A gearmotor and a wheel carrier meet at this part, which fixes both to the floor of a small robot's chassis. From the chassis floor, the motor shaft is 42 mm up. The gearbox is 37 mm across, centred 7 mm below the shaft, with six M3 threads on a 31 mm circle and a 12 mm boss round the shaft. On the opposite side the carrier, and a 2 mm chassis flange under it, have four M4 holes on a 58 mm circle round the shaft, at 45°. A 39 mm window in the flange, centred on the gearbox, clears the boss and the heads of the gearbox screws. The chassis floor has four 6 mm holes, 32 mm apart along the robot, at 22 and 40 mm inboard of that flange. The motor gives up to 2.3 N m. The wheel carries about 30 N, 38 mm outboard, and may be kicked sideways with 50 N at the floor, 48 mm below the chassis floor. Ten are used each year, indoors.

Two faces at right angles have to be joined, so an angle with a single bend is enough. I cut it from 3 mm 5052-H32 and bend it to an inside radius of 3 mm.

The upright face is 56 mm wide. The carrier's clinch nuts then have almost 5 mm of metal outside their holes, and the lower two clear the gearbox by about 2 mm. At the row of lower holes only 38 mm of width is left. The kick and the wheel load bend it there with about 4.6 N m, or 80 MPa, even if the chassis flange gives no help.

Motor torque is light work: 2,300 / (6 × 15.5) = 25 N on each gearbox screw.

The foot is 50 mm long and holds four M5 clinch nuts, so the screws go in from below and nobody has to reach a nut under the motor.

The model, in build123d:

```python
"""Motor bracket."""

from math import cos, radians, sin
from build123d import *

WHEEL_D = 180
AXLE_Z = WHEEL_D / 2
CARRIER_PCD = 58
GEARBOX_PCD = 31
GEARBOX_DROP = 7
GEARBOX_BOSS = (12, 6)
BRACKET_W, BRACKET_L, BRACKET_R, BRACKET_BOLTS = 56, 50, 7, [(x, y) for x in (-16, 16) for y in (-22, -40)]
TUB_Z = 44
TUB_T = 2
PLATE_T, CHASSIS_T, BEND_R = 3, 2, 3
CHASSIS_TOP = TUB_Z + TUB_T + CHASSIS_T
CLEAR = {2.2: 2.6, 2.9: 3.2, 3: 3.4, 4: 4.5, 5: 5.5, 6: 6.6}
CLINCH = {4: (5.4, 7.9, 2), 5: (6.4, 8.7, 2), 6: (8.7, 11, 4)}  # shank, body, height
X, Y, Z = Vector(1, 0, 0), Vector(0, 1, 0), Vector(0, 0, 1)


def polar(radius, angle):
    return Vector(radius * cos(radians(angle)), radius * sin(radians(angle)))


def facing(origin, way, x_dir=None):
    return Plane(origin=origin, x_dir=x_dir, z_dir=way).location


CARRIER_BOLTS = [polar(CARRIER_PCD / 2, 45 + k * 90) for k in range(4)]
GEARBOX_BOLTS = [polar(GEARBOX_PCD / 2, k * 60) - Y * GEARBOX_DROP for k in range(6)]


def strip(points, thickness, radii):
    """The section of a bent strip that lies to the left of the points; radii are those inside its bends."""
    points = [Vector(p) for p in points]
    ways = [(b - a).normalized() for a, b in zip(points, points[1:])]
    pairs = list(zip([ways[0], *ways], [*ways, ways[-1]]))
    other = [p + Z.cross(a + b) * (thickness / (1 + a.dot(b))) for p, (a, b) in zip(points, pairs)]
    with BuildSketch() as section:
        with BuildLine():
            Polyline(*points, *other[::-1], close=True)
        make_face()
        for near, far, (a, b), radius in zip(points[1:], other[1:], pairs[1:], radii):
            outer, inner = (near, far) if a.cross(b).Z > 0 else (far, near)
            fillet(section.vertices().sort_by_distance(outer)[0], radius + thickness)
            fillet(section.vertices().sort_by_distance(inner)[0], radius)
    return section.sketch


def drill(places, diameter, start, end, frame=Location()):
    """Holes along the frame's z in the piece being built."""
    with Locations(*(frame * Pos(Vector(p).X, Vector(p).Y, (start + end) / 2) for p in places)):
        Cylinder(diameter / 2, abs(end - start), mode=Mode.SUBTRACT)


CENTRE = [(0, 0)]

# An angle with the gearbox's face pattern and the wheel carrier's nuts
axle = AXLE_Z - CHASSIS_TOP
face = facing((0, 0, axle), Y, -X)
with BuildPart() as bracket:
    extrude(Plane.YZ * strip([(-BRACKET_L, 0), (0, 0), (0, axle + BRACKET_W / 2)], PLATE_T, [BEND_R]), amount=BRACKET_W / 2, both=True)
    fillet(bracket.edges().filter_by(Axis.Y).group_by(Axis.Z)[-1], BRACKET_R)
    fillet(bracket.edges().filter_by(Axis.Z).group_by(Axis.Y)[0], 4)
    drill(BRACKET_BOLTS, CLINCH[5][0], 0, PLATE_T)
    drill(CENTRE, GEARBOX_BOSS[0] + 0.3, -PLATE_T, 0, face)
    drill(GEARBOX_BOLTS, CLEAR[3], -PLATE_T, 0, face)
    drill(CARRIER_BOLTS, CLINCH[4][0], -PLATE_T, 0, face)

result = bracket.part
```
